Fourteen magnets whirl round the stator of a quadcopter motor at up to 30,000 rpm. One ring holds them from outside and closes their magnetic circuit.

Heights are from the motor's mounting face:
- the magnets' outer faces lie on a 25.34 mm circle, from 5.5 to 12.5, with 0.03 mm of glue behind them; each weighs 0.32 g;
- each gives about 1.26 T on an inner face 3.9 mm wide and 7 mm high;
- the rotor's top closes the ring from above at 13.5, with a spigot of 25.44 mm diameter and 1 mm length;
- the fixed flange below ends at 3.5, and balancing putty needs a place under the magnets;
- the outside may be 30 mm at most.

It is used outdoors in dry weather, but the grass can hold dew. We need 8,000 a year.

The ring has to be magnetic, so it is mild steel S235, turned from tube and nickel-plated against rust.

Wall thickness is a matter of flux. Half of each magnet's flux turns sideways into the wall: 1.26 T x 1.95 x 7 mm, spread over 1 x 9.2 mm, is about 1.9 T. That is close to saturation, but a thicker wall puts its weight at the largest radius, where it slows the motor's response. I stay at 1 mm, which makes the outside 27.4 mm.

The spin hardly strains it. At 500 turns a second the ring's own mass gives about 14 MPa of hoop stress and the magnets add 9. The press on the spigot does far more: it stretches the ring's upper edge by up to 0.04 / 25.4 = 0.16%, and S235 yields at 235 MPa, or 0.11%. So the edge may yield by some 0.05%. This steel stretches by over 20% before it breaks, so the edge bears that and still grips.

The bore is 25.4 mm, a 0.04 mm press on the spigot. The ring is 9.2 mm high, from 4.3 to 13.5. It clears the flange by 0.8 mm and leaves a 1.2 mm band below the magnets for putty. A small chamfer at the top of the bore leads the spigot in.

The model, in build123d:

```python
"""Rotor ring. z = 0 is its lower edge, 4.3 mm above the motor's mounting face."""

from functools import cache
from build123d import *

BELL_D = 27.4
STATOR_D = 22
AIR_GAP = 0.2
MAGNET_T = 1.47
GLUE = 0.03
RING_BORE = STATOR_D + 2 * (AIR_GAP + MAGNET_T + GLUE)
RING_H = 9.2


def section(*points):
    """Half section (radius, height) of a round piece."""
    return Face(Wire.make_polygon([(r, 0, z) for r, z in points]))


@cache
def make_rotor_ring():
    c = 0.2
    with BuildPart() as ring:
        revolve(section((RING_BORE / 2, 0), (BELL_D / 2 - c, 0), (BELL_D / 2, c), (BELL_D / 2, RING_H), (RING_BORE / 2 + c, RING_H), (RING_BORE / 2, RING_H - c)))
    return ring.part


result = make_rotor_ring()
```
